A cover is needed over the weighing cell of an analytical balance, against moving air and electric fields. Datum: the pan's axis and the base's pads, where screws of 2.9 mm enter 52 mm to each side, level with the axis and 124 mm behind it. The cell reaches from 8 mm ahead to 142 mm behind, 40 mm to one side and 48 mm up.

Through the top pass a 10 mm pan shaft on the axis, which must never touch, two trimming screws with 5.5 mm heads (8.5 mm to each side, 65 mm behind), and a cable whose plug needs 7 × 20 mm, 30 mm to the right and 106 mm behind. A slit foam pad of 16 × 28 mm, stuck on the top, closes the cable's way. Two standoffs 4.2 mm across, 19 mm to each side of the axis, are fixed in the top and pass on 20 N when a 2 kg vessel stands on the chamber floor above. Parts above begin 51.5 mm up. 3,000 a year.

Air and fields both ask for a closed metal hood, so it is one sheet of galvanised steel, 1.5 mm thick, laser-cut and folded: top, two sides with feet turned outward, and both ends folded down. Drawing it would need a press tool that 3,000 a year hardly repays.

It is 86 mm wide, 114 mm over the feet, 162.5 mm long and 51 mm high, which leaves 1.5 mm beside the cell's widest point. The ends stop 0.5 mm above the pads' level, so only the feet bear. Reliefs at the upper corners keep the folds from tearing.

The shaft gets a 14 mm hole, 2 mm clear all round, and the trimming screws 8 mm holes. The cable's way is just its plug's size, and its edge is deburred.

The standoffs press into 4.2 mm holes. Taking only a 60 mm strip of the top as a beam over 86 mm, 20 N bends it by less than 0.1 mm, well clear of the cell.

The model, in OpenSCAD:

```openscad
// Cell shield. A hat section with both ends folded shut.
// The pan's axis is x = y = 0, with x to the right and y to the rear; the base's pads are at z = CELL_LOW, not at z = 0.

$fn = 96;
eps = 0.01;

FLOOR_SCREWS = [[-19, 0], [19, 0]];  // the two standoffs; they also earth the chamber floor to this shield
CELL_WAY = [30, 106];
WAY = [7, 20];
CELL_LOW = 20;
CORNER_SCREWS = [[-8.5, 65], [8.5, 65]];
SHIELD_T = 1.5;
SHIELD_W = 43;
SHIELD_TOP = 71;
SHIELD_RIM = 52;
SHIELD_FOOT = 57;
SHIELD_Y = [-18, 144.5];
SHIELD_RELIEF = 2 * SHIELD_T + 0.8;  // at its corners
SHIELD_GAP = 0.5;
SHIELD_SCREWS = [for (x = [-SHIELD_RIM, SHIELD_RIM], y = [0, 124]) [x, y]];
SHIELD_HOLES = [
    [[[0, 0]], 14],
    [CORNER_SCREWS, 8],
    [SHIELD_SCREWS, 3.8],
    [FLOOR_SCREWS, 4.2]
];

front = SHIELD_Y[0];
rear = SHIELD_Y[1];
eave = SHIELD_TOP - SHIELD_RELIEF;
low = CELL_LOW + SHIELD_GAP;
end = SHIELD_T + SHIELD_GAP;

// An outline with its bends rounded: 2 T on outer corners, T on inner ones.
module bent() {
    offset(r = 2 * SHIELD_T) offset(r = -3 * SHIELD_T) offset(delta = SHIELD_T)
        children();
}

// The section of a sheet that lies just inside an outline.
module sheet_section() {
    difference() {
        bent() children();
        offset(delta = -SHIELD_T) bent() children();
    }
}

module hat_section() {
    intersection() {
        sheet_section() {
            translate([-SHIELD_W, 0]) square([2 * SHIELD_W, SHIELD_TOP]);
            translate([-SHIELD_FOOT - 10, 0])
                square([2 * SHIELD_FOOT + 20, CELL_LOW + SHIELD_T]);
        }
        // trims the feet to width
        translate([-SHIELD_FOOT, CELL_LOW / 2]) square([2 * SHIELD_FOOT, SHIELD_TOP]);
    }
}

module end_section() {
    intersection() {
        sheet_section()
            translate([front, 0]) square([rear - front, SHIELD_TOP]);
        translate([front - 1, low]) square([rear - front + 2, SHIELD_TOP]);
    }
}

// Both end walls, joined by the strip of roof between the corner reliefs.
module ends() {
    difference() {
        rotate([90, 0, 90])
            linear_extrude(2 * SHIELD_W, center = true) end_section();
        for (x = [-SHIELD_W, SHIELD_W])
            translate([x - SHIELD_RELIEF, front - 1, eave])
                cube([2 * SHIELD_RELIEF, rear - front + 2, SHIELD_RELIEF + eps]);
    }
}

module hat() {
    difference() {
        translate([0, rear - end, 0]) rotate([90, 0, 0])
            linear_extrude(rear - front - 2 * end) hat_section();
        for (y = SHIELD_Y)
            translate([-SHIELD_W - eps, y - SHIELD_RELIEF, eave])
                cube([2 * (SHIELD_W + eps), 2 * SHIELD_RELIEF, SHIELD_RELIEF + eps]);
    }
}

difference() {
    union() {
        hat();
        ends();
    }
    for (holes = SHIELD_HOLES, at = holes[0])
        translate([at[0], at[1], CELL_LOW - eps])
            cylinder(d = holes[1], h = SHIELD_TOP - CELL_LOW + 2 * eps);
    translate([CELL_WAY[0] - WAY[0] / 2, CELL_WAY[1] - WAY[1] / 2, eave])
        cube([WAY[0], WAY[1], SHIELD_RELIEF + eps]);
}
```
